The electronics pack on an exoskeleton's back, about 3 kg, hangs from one upright plate; two are made a year. From its centre, across and up, M5 screws into two rails go through at ±45 and −40 and +52, and M4 screws into posts at ±57 and −26 and +44. Four amplifiers with feet 33 mm wide stand at ±22 and ±85, on M3 screws at ±54 in height, and need air. A circuit board's posts take M3 screws at 0 and ±108 by ±48, and two gussets at ±117 and +37. Shelves 244 mm wide, 126 apart, lie against the top and bottom edges, with M3 screws at ±60 and ±100. Keep the weight down.

All the neighbours meet a flat wall or its edges, so this is a laser-cut plate with threads tapped in a jig. It measures 244 × 126 mm, the shelves' width and spacing.

The edges set the thickness. The shelves' M3 screws enter them endwise, and 6 mm leaves 1.5 mm of wall on each side of a thread 8 mm deep. The same 6 mm gives the amplifiers' M3 screws two diameters of thread, with no nuts to hold behind the plate. 6061 is strong enough for 3 kg and taps cleanly.

That thickness would be heavy as a full sheet. Behind each amplifier a window of 26 × 90 mm is cut out. It is narrower than the 33 mm foot, which still rests on its rim, and it lets air reach the amplifier's base. Two more windows, 23 × 54 mm, fit between the amplifiers and between the rail and post screws. The windows' corners have radii of 6 mm.

CAD program (FreeCAD, mm):

```python
"""Amplifier plate. Lies flat: its x runs across and its y up, from the plate's centre.

RAIL_PACK_Z, BACK_POST_Z and PACK_Z are heights above the hips; PACK_Z is the plate's centre.
"""

import FreeCAD as App
import Part
from FreeCAD import Vector

PITCH = {3: 0.5, 4: 0.7, 5: 0.8, 6: 1, 8: 1.25}
CLEAR = {3: 3.4, 4: 4.5, 5: 5.5, 6: 6.6}
RAIL_Y = 45
RAIL_PACK_Z = (310, 402)
BACK_POST_Y, BACK_POST_Z = 57, (324, 394)
PACK_W = 244
PACK_Z = 350
PACK_H = 126
WALL_T = 6
SHELF_SCREWS_Y = (-100, -60, 60, 100)
GUSSET_Y = 117
GUSSET_SCREW = 26
AMP_Y = (-85, -22, 22, 85)
AMP_SCREW_Z = 54
INTERFACE_POSTS = (108, 48)


def rounded(x0, x1, y0, y1, r):
    """A block through the wall, with its upright edges rounded."""
    block = Part.makeBox(abs(x1 - x0), abs(y1 - y0), WALL_T, Vector(min(x0, x1), min(y0, y1), 0))
    upright = [e for e in block.Edges if abs(e.Vertexes[0].Z - e.Vertexes[1].Z) > 1e-6]
    return block.makeFillet(r, upright)


def hole(d, spots):
    return [Part.makeCylinder(d / 2, WALL_T, Vector(x, y, 0)) for x, y in spots]


def drilled_depth(thread, depth):
    return depth + 3 * PITCH[thread]


def blind_thread(thread, mouth, direction, depth):
    """A tapped hole at its major diameter, and the tap drill's room beyond it."""
    return [
        Part.makeCylinder(thread / 2, depth, mouth, direction),
        Part.makeCylinder((thread - PITCH[thread]) / 2, drilled_depth(thread, depth), mouth, direction),
    ]


BACK_POST_HOLES = [(side * BACK_POST_Y, z) for side in (-1, 1) for z in BACK_POST_Z]
RAIL_PACK_HOLES = [(side * RAIL_Y, z) for side in (-1, 1) for z in RAIL_PACK_Z]
INTERFACE_HOLES = [(k * INTERFACE_POSTS[0], side * INTERFACE_POSTS[1]) for k in (-1, 0, 1) for side in (-1, 1)]  # x, y from the plate's centre
AMP_HOLES = [(y, side * AMP_SCREW_Z) for y in AMP_Y for side in (-1, 1)]
GUSSET_HOLES = [(side * GUSSET_Y, PACK_H / 2 - GUSSET_SCREW) for side in (-1, 1)]
WALL_HOLES = [(CLEAR[3], INTERFACE_HOLES + GUSSET_HOLES), (CLEAR[5], [(y, z - PACK_Z) for y, z in RAIL_PACK_HOLES]), (CLEAR[4], [(y, z - PACK_Z) for y, z in BACK_POST_HOLES])]
EDGE_THREAD_DEPTH = 8

plate = Part.makeBox(PACK_W, PACK_H, WALL_T, Vector(-PACK_W / 2, -PACK_H / 2, 0))
cuts = []
for y in AMP_Y:
    cuts.append(rounded(y - 13, y + 13, -45, 45, 6))
for side in (-1, 1):
    cuts.append(rounded(side * (AMP_Y[2] + 20), side * (AMP_Y[3] - 20), -18, 36, 6))
cuts += hole(3, AMP_HOLES)
for d, spots in WALL_HOLES:
    cuts += hole(d, spots)
for side in (-1, 1):
    for y in SHELF_SCREWS_Y:
        cuts += blind_thread(3, Vector(y, side * PACK_H / 2, WALL_T / 2), Vector(0, -side, 0), EDGE_THREAD_DEPTH)

result = plate.cut(cuts)
Part.show(result)
```
